A servo pitches our robotic hand through a crank and a rod; please design the crank. Datum: the servo's axis, at the face of its output horn.

The horn is a 20 mm disc with four M2 threads, 2.4 mm deep, on a 14 mm circle at 45° to the crank's line. An axle, a 4 mm dowel to h8, is pressed into the crank on the axis and runs in a bush beyond. At 12 mm radius the crank holds a pin with a 3.02 mm knurl. On this turns the rod, 5 mm wide and 2.5 mm thick, whose near face is 4.2 mm from the horn. The rod stands square to the crank at mid-travel and keeps its direction while the crank turns 30° each way, to stops at 31°.

Peak torque is 3 N m, which puts 292 N on the pin. Dry, indoors; 50 a year.

The crank is a flat plate, so it is laser-cut from 4 mm 6061-T6, and its holes are finished by drill and reamer. Four millimetres leave 0.2 mm to the rod, and M2 × 6 screws then reach 2 mm into the horn.

The outline is a 21 mm disc over the horn, with an 8 mm wide arm to the pin. That leaves 2.5 mm of metal round the pin's 3 mm hole, where 292 N gives 292 / (3 × 4) = 24 MPa of bearing pressure on average. The rod pulls 4.2 + 2.5 / 2 - 4 / 2 = 3.45 mm beyond the plate's middle, which tilts the pin and adds 6 × 292 × 3.45 / (3 × 4²) = 126 MPa at the outer face. That peak of 150 MPa stays under the 240 MPa at which 6061-T6 may yield.

The four screws share the torque: 3 N m / (4 × 7 mm) = 107 N each. Their heads are countersunk, because near one end of travel the rod passes over one of them.

The axle's hole is 3.96 mm. A pin to h8 may be up to 0.018 under 4 mm, so a hole of full size could leave it loose. A small lead-in on the outer face starts the pin.

CAD program (build123d, mm):

```python
"""Wrist crank."""

import math
from build123d import *

HORN_D = 20
HORN_PCD = 14
LEVER = 12
CRANK_T = 4
ROD_EYE_R = 3.5
ROD_PIN_D = 3
CRANK_AXLE_SEAT_D = 3.96  # the axle is a 4 mm dowel to h8, so that it runs free in a bush that pressing has closed; this is its seat in the crank
M2_CLEAR = 2.4
UPRIGHT = (Align.CENTER, Align.CENTER, Align.MIN)
Z = Vector(0, 0, 1)


def polar(r, angle):
    return r * math.cos(math.radians(angle)), r * math.sin(math.radians(angle))


def rod(start, end, d, mode=Mode.ADD):
    way = Vector(end) - Vector(start)
    with Locations(Plane(start, z_dir=way)):
        Cylinder(d / 2, way.length, align=UPRIGHT, mode=mode)


def bore(start, end, d):
    rod(start, end, d, Mode.SUBTRACT)


def taper(start, way, d, depth, d_end=0):
    """A countersink, a lead-in or a drill's point."""
    with Locations(Plane(start, z_dir=way)):
        Cone(d / 2, d_end / 2, depth, align=UPRIGHT, mode=Mode.SUBTRACT)


def lead_in(mouth, way, d, size=0.3):
    taper(mouth, way, d + 2 * size, size, d)


HORN_HOLES = [polar(HORN_PCD / 2, 45 + 90 * k) for k in range(4)]
CSK_M2_D = 4.5


def crank_outline():
    with BuildSketch() as outline:
        Circle(HORN_D / 2 + 0.5)
        SlotCenterPoint((LEVER / 2, 0), (LEVER, 0), 2 * ROD_EYE_R + 1)
    return outline.sketch


with BuildPart() as crank:
    extrude(crank_outline(), CRANK_T)
    bore((LEVER, 0, 0), (LEVER, 0, CRANK_T), ROD_PIN_D)
    bore((0, 0, 0), (0, 0, CRANK_T), CRANK_AXLE_SEAT_D)
    lead_in((0, 0, CRANK_T), -Z, CRANK_AXLE_SEAT_D)
    with Locations(*[(x, y, CRANK_T) for x, y in HORN_HOLES]):
        CounterSinkHole(M2_CLEAR / 2, CSK_M2_D / 2, counter_sink_angle=90)

result = crank.part
```
